Carries the winding of a contactor's solenoid, and its two terminal pins. Datum: its underside and the plunger's axis.

- Winding: 300 turns of enamelled wire, 0.65 mm over the enamel.
- It stands in a steel cup of 45 mm bore with a 3 mm inner corner. A pole plate bears on its top at 17.5 mm.
- A steel sleeve, 21 mm across and 12 mm long, is pressed in from below and must stand 0.1 mm proud, to touch the cup's floor. A 15.9 mm plunger moves through it and on up to the plate.
- Two 1 mm pins at x = ±2.3, y = -18 mm start at 19.5 mm and rise upward; the winding's ends are soldered to them.
- The plate (2.5 mm) and a floor (1 mm) lie on top and must be kept from turning. The floor's opening is 8.8 x 3.8 mm, centred on the pins.
- Insulating, self-extinguishing, fit for soldering nearby; two mould slides at most.
- 200,000 a year.

I mould it in PBT-GF30 of a flame-retardant grade, UL 94 V-0, as the plain one burns on. It is moulded round the two pins, with two slides for the winding room.

That room is 14.4 mm high at the hub and starts at a radius of 11.5 mm. It takes layers of 22 and 21 turns, and 14 layers reach 20.6 mm. The cheeks thin outward by 1 degree so that the slides let go. The lower cheek stays inside the cup's corner radius.

The sleeve stops on a shoulder 11.9 mm up, which leaves its foot 0.1 mm proud. The top 3 mm of the bore grip it by 0.08 mm; the rest is drafted by 0.6 degrees, so that the grip fades out over the next 3.8 mm. The hub's wall is about 1 mm there.

A tower of 8.4 x 3.4 mm rises 6 mm above the top. It keys the plate and the floor, and holds each pin over 4 mm. A 1.2 mm slot through cheek and tower leads the winding's ends up between the pins, and its upper edges are chamfered to spare the enamel. The start of the winding lies in a groove 0.75 mm deep in the upper cheek, clear of the layers.

The part in build123d (millimetres):

```python
"""Bobbin."""

from math import radians, tan
from build123d import *

DRAFT = 0.6
FIT = 0.1
PLAY = 0.2
BLEND = 0.5  # moulded corners
UP = (Align.CENTER, Align.CENTER, Align.MIN)
HOUSING_FLOOR = 1.8
LEAD_X = 2.3
CUP_OD = 48
CUP_T = 1.5
CUP_CORNER = 3
BOBBIN_H = 17.5
CHEEK_T = 1.4
CHEEK_R = 21.2
HUB_R = 11.5
TOWER_W, TOWER_T, TOWER_H, TOWER_CORNER, WIRE_SLOT, START_GROOVE = 8.4, 3.4, 6, 1, 1.2, 0.75
PIN_D, PIN_Y, PIN_SEAT, PIN_CHAMFER = 1, -18, 4, 0.2
SLEEVE_OD = 21
SLEEVE_H = 12
SLEEVE_GRIP = 0.08
SLEEVE_SEAT = 3
BEARING_OD = 18
SPLICE_Z = 45
CUP_R = CUP_OD / 2 - CUP_T
PLATE_R = CUP_R - FIT
STACK_R = CUP_R - PLAY
SLEEVE_Z = HOUSING_FLOOR + CUP_T
BOBBIN_Z = SLEEVE_Z + FIT  # the stack presses the sleeve, and not the cheek, on the cup's floor
SLEEVE_SHOULDER = SLEEVE_H - FIT
PLATE_Z = BOBBIN_Z + BOBBIN_H
PIN_Z = PLATE_Z + TOWER_H - PIN_SEAT
PIN_L = SPLICE_Z - PIN_Z
SIDES = (-1, 1)
PINS = [(side * LEAD_X, PIN_Y) for side in SIDES]


def lean(height, angle=DRAFT):
    return height * tan(radians(angle))


def turned(*points):
    """A body of revolution about z from its half section (r, z)."""
    with BuildPart() as body:
        with BuildSketch(Plane.XZ):
            with BuildLine():
                Polyline(*points, close=True)
            make_face()
        revolve(axis=Axis.Z)
    return body.part


def tower(margin=0):
    """The outline of the bobbin's terminal tower, which keys the pole plate and the floor."""
    with BuildSketch() as outline:
        with Locations((0, PIN_Y)):
            RectangleRounded(TOWER_W + 2 * margin, TOWER_T + 2 * margin, TOWER_CORNER + margin)
    return outline.sketch


CHEEK_ROOT = CHEEK_T + lean(CHEEK_R - HUB_R, 1)


def make_coil_pin():
    with BuildPart() as pin:
        Cylinder(PIN_D / 2, PIN_L, align=UP)
        chamfer(pin.edges().filter_by(GeomType.CIRCLE), PIN_CHAMFER)
    return pin.part


seat, relief, eye = (SLEEVE_OD - SLEEVE_GRIP) / 2, SLEEVE_SHOULDER - SLEEVE_SEAT, (BEARING_OD + SLEEVE_OD) / 4
under = BOBBIN_H - CHEEK_ROOT
with BuildPart() as bobbin:
    add(turned((seat + lean(relief), 0), (STACK_R - CUP_CORNER, 0), (CHEEK_R, CHEEK_T - BLEND), (CHEEK_R, CHEEK_T), (HUB_R, CHEEK_ROOT),
               (HUB_R, under), (PLATE_R, under + lean(PLATE_R - HUB_R, 1)), (PLATE_R, BOBBIN_H),
               (eye + lean(BOBBIN_H - SLEEVE_SHOULDER), BOBBIN_H), (eye, SLEEVE_SHOULDER), (seat, SLEEVE_SHOULDER), (seat, relief)))
    extrude(Plane.XY.offset(BOBBIN_H) * tower(), TOWER_H, taper=DRAFT)
    with BuildSketch(Plane.XY.offset(BOBBIN_H)) as slot:  # the winding's ends pass up through cheek and tower
        with Locations((0, PIN_Y + TOWER_T / 2)):
            Rectangle(WIRE_SLOT, CUP_R, align=(Align.CENTER, Align.MAX))
    extrude(amount=-CHEEK_ROOT, mode=Mode.SUBTRACT)
    extrude(slot.sketch, TOWER_H, taper=-DRAFT, mode=Mode.SUBTRACT)
    chamfer(bobbin.edges().group_by(Axis.Z)[-1], BLEND)  # also at the slot, where the enamelled ends bend to their pins
    with BuildSketch(Plane.XZ.offset(HUB_R)):  # the start lead lies in this groove, clear of the layers
        with Locations((0, under)):
            Rectangle(WIRE_SLOT, 2 * START_GROOVE)
    extrude(amount=-PIN_Y - HUB_R, taper=-DRAFT, mode=Mode.SUBTRACT)
    with Locations(*[(x, y, PIN_Z - BOBBIN_Z) for x, y in PINS]):
        add(make_coil_pin(), mode=Mode.SUBTRACT)  # moulded in

result = bobbin.part
```
